Air from an aspirator's bottle comes down a tube and through an elbow into the vacuum regulator. The elbow and the regulator have different threads, and this fitting joins them.

Measure outward from the regulator's port face. The port is G1/4 through a wall 7.5 mm thick, with a recess 16.8 mm across and 1.2 mm deep for an O-ring 13 x 1.5. The elbow is ETFE with a male NPT 1/8 thread, tapered 1:16 and 10 mm across at its end. That end must come to rest 3.5 mm from the face, and the elbow's thicker part begins at 13.5 mm. The elbow is sealed with PTFE tape and turned about one and a half turns past hand-tight, until it points 12° off upright.

Its bore is 5.8 mm, which the fitting must not narrow. There may be full vacuum inside. The outside is wiped with ethanol. One per product, 3,000 a year.

The two ends seal in different ways. Toward the regulator a flat collar, 17.8 mm across, covers the recess and squeezes the O-ring from 1.5 to 1.2 mm. The G1/4 thread behind it is 6.5 mm long and ends about 1 mm short of the wall's inner side.

Toward the elbow a tapered socket narrows from 10.25 mm at its mouth to 9.75 mm. The elbow wedges in it and seals on the taper, so it can stop at the angle that the tube needs. The fitting stands out by 9 mm, so 5.5 mm of the elbow's thread is inside. Another 2.5 mm stays free beyond its end for tightening, and 4.5 mm before its thicker part.

Wedging tries to burst the socket. Injection-moulded PPS-GF40 is far stiffer than ETFE, and almost 4 mm of wall surrounds the mouth, so the elbow's thread gives first.

The bore is at least 6.6 mm, wider than the elbow's. A hexagon of 18 mm takes the spanner, and holds the piece while the mould's threaded cores unscrew.

The part in OpenSCAD (millimetres):

```openscad
// Elbow adapter.

$fn = 96;

DRAFT = 1;                      // degrees, on moulded walls
G14 = 13.16;
G14_R = G14 / 2;
G14_SHORT = 6.5;
NPT_MOUTH = 10.25;
NPT_TAPER = 1 / 16;
HEX = 18;
HEX_ROUND = 1;
ADAPTER_L = 9;
ADAPTER_HEX = 3;
eps = 0.01;

// Revolves the outline [radius, height] about Z, with a facet's middle towards each flat of the hexagon.
module turned(points) {
    rotate([0, 0, 180 / $fn])
        rotate_extrude()
            polygon(points);
}

module hexagon(z0, z1) {
    h = z1 - z0;
    hull()
        for (a = [0 : 60 : 300])
            rotate([0, 0, a])
                translate([(HEX / 2 - HEX_ROUND) / cos(30), 0, z0])
                    cylinder(h = h, r1 = HEX_ROUND, r2 = HEX_ROUND - h * tan(DRAFT));
}

// The outside of an adapter: G1/4, a round collar over the O-ring, and a hexagon.
module adapter(hex_z, length) {
    turned([
        [0, -G14_SHORT],
        [G14_R, -G14_SHORT],
        [G14_R, 0],
        [HEX / 2 - 0.1, 0],
        [HEX / 2, hex_z],
        [0, hex_z]
    ]);
    hexagon(hex_z, length);
}

// G1/4 to NPT 1/8, which wedges and seals on its taper
difference() {
    adapter(ADAPTER_HEX, ADAPTER_L);
    turned([
        [0, -G14_SHORT - eps],
        [3.3, -G14_SHORT - eps],
        [3.3, -G14_SHORT],
        [3.5, 1],
        [(NPT_MOUTH - NPT_TAPER * (ADAPTER_L - 1)) / 2, 1],
        [NPT_MOUTH / 2, ADAPTER_L],
        [NPT_MOUTH / 2, ADAPTER_L + eps],
        [0, ADAPTER_L + eps]
    ]);
}
```
